Closes the rear of a soft serve freezing cylinder, where the beater's drive comes in and the mix enters. Lengths are from the part's front face.

- Cylinder: 106 mm outside, 100 mm bore, entering 5 mm. The joint is permanent and food-tight.
- A 2 mm bulkhead lies against the part's rear face, at 45 mm. Behind it a bearing housing with a 46.98 mm bore must run true to the shaft seal. Four M6 screws at radius 57 mm, at 45° to the vertical, reach 8 mm into the part.
- Shaft 20 mm. Lip seal 20 x 35 x 7 mm, fitted from the front.
- Mix pipe: 19 mm outside, 1.4 mm wall, from above, at 20 mm, its end 56 mm from the axis. A loose feed tube, 16 mm outside and 14 mm inside, stands in it and rests on the part.
- M6 temperature probe from the right, at 20 mm, not touching the mix.
- Pressure 0.5 bar, below freezing, washed daily.
- 200 a year.

Seal, cylinder and bearing housing must share one axis, so this is a turned part with all their seats on it. It touches food and is welded to the cylinder, hence 304, from a sawn blank.

The front has a 106.2 mm socket, 5 mm deep, and then continues the 100 mm bore without a step. The seam in the bore is welded from inside, through the cylinder, and ground flush: a weld at the front face alone would leave the socket's 0.1 mm gap open to the mix. The floor is 12 mm thick: 7 mm for the seal's seat and 5 mm behind it. At 0.5 bar it carries only 393 N. At the rear, a 46.95 mm spigot 5 mm long passes the bulkhead and enters the housing by 3 mm.

An outside of 130 mm leaves a 15 mm wall. The M6 holes fit in it, 12 mm deep, and so does the probe's blind hole, which stops 7 mm from the mix.

The mix pipe stands on a flat, milled right across at 56 mm from the axis, and a 12 mm hole leads on into the bore. The flat round this hole carries the feed tube. It leaves 6 mm of wall under the pipe, and 2.9 mm over the socket.

A milled 19.1 mm seat can't be washed clean: a weld round its mouth leaves a gap 0.05 mm wide and 9 mm deep, open to the mix at its foot. On the flat, the pipe is welded from outside through its whole 1.4 mm wall, with argon inside. The flat runs from the front face to the rear face: if it stopped at 40 mm, a step 9 mm high would stand only 10.5 mm from the pipe, in the torch's way. The weld's root must then be cut back flush with the pipe's 16.2 mm bore: the feed tube has only 0.1 mm of room all round, and must still come down on the part.

The part in build123d (millimetres):

```python
"""Barrel cover. Its front face is at z = 0 and z points to the back; -y is up, and +x is right."""

import math
from build123d import *

X, Y, Z = (1, 0, 0), (0, 1, 0), (0, 0, 1)


def polar(radius, angle, about=(0, 0)):
    return about[0] + radius * math.cos(math.radians(angle)), about[1] + radius * math.sin(math.radians(angle))


def around(radius, count, start=0):
    return [polar(radius, start + 360 * k / count) for k in range(count)]


B6005 = (25, 47, 12)
BORE, BARREL_D, BARREL_Y = 100, 106, (-38, 220)
COVER_D, COVER_Y, COVER_L, COVER_BOLTS, INLET_Y, NECK_Z = 130, BARREL_Y[1] - 5, 45, around(57, 4, 45), 235, 56
SEAL = (20, 35, 7)
BEATER_D = 20
PLANES, WAYS = {"x": Plane.YZ, "y": Plane.XZ, "z": Plane.XY}, {"x": X, "y": Y, "z": Z}


def across(axis, at=0):
    """The sketch plane square to an axis. Its two coordinates are the other axes, in the order x, y, z."""
    return PLANES[axis].offset(-at if axis == "y" else at)


def holes(axis, points, d, start, end, mode=Mode.SUBTRACT):
    with BuildSketch(across(axis, start)) as circles:
        with Locations(*points):
            Circle(d / 2)
    extrude(circles.sketch, amount=end - start, dir=WAYS[axis], mode=mode)


def contour(corners):
    """A turned outline as (radius, z), from corners given as (diameter, z) or (diameter, z, chamfer)."""
    points, out = [Vector(c[0] / 2, c[1]) for c in corners], []
    for k, (corner, p) in enumerate(zip(corners, points)):
        out += [p + (q - p).normalized() * corner[2] for q in (points[k - 1], points[(k + 1) % len(points)])] if len(corner) > 2 else [p]
    return [(p.X, p.Y) for p in out]


def half_section(corners):
    with BuildSketch(Plane.XZ) as section:
        Polygon(*contour(corners), align=None)
    return section.sketch


COVER_FLOOR = COVER_L - 12
BARREL_COVER = [(BARREL_D + 0.2, 0, 0.5), (COVER_D, 0, 2), (COVER_D, COVER_L, 0.5), (B6005[1] - 0.05, COVER_L), (B6005[1] - 0.05, COVER_L + 5, 0.5), (BEATER_D + 2, COVER_L + 5, 0.5),
                (BEATER_D + 2, COVER_FLOOR + SEAL[2]), (SEAL[1], COVER_FLOOR + SEAL[2]), (SEAL[1], COVER_FLOOR, 0.8), (BORE, COVER_FLOOR), (BORE, 5), (BARREL_D + 0.2, 5)]

inlet = [(0, INLET_Y - COVER_Y)]
with BuildPart() as cover:
    revolve(half_section(BARREL_COVER), axis=Axis.Z)
    with BuildSketch(across("y", -COVER_D)):
        Rectangle(COVER_D, COVER_D)
    extrude(amount=COVER_D - NECK_Z, dir=Y, mode=Mode.SUBTRACT)  # the mix pipe is welded on this flat, through its wall
    holes("y", inlet, 12, -COVER_D, 0)
    holes("z", COVER_BOLTS, 6, COVER_L - 12, COVER_L)
    holes("x", [(0, INLET_Y - COVER_Y)], 6, COVER_D / 2 - 8, COVER_D)  # temperature probe

result = cover.part
```
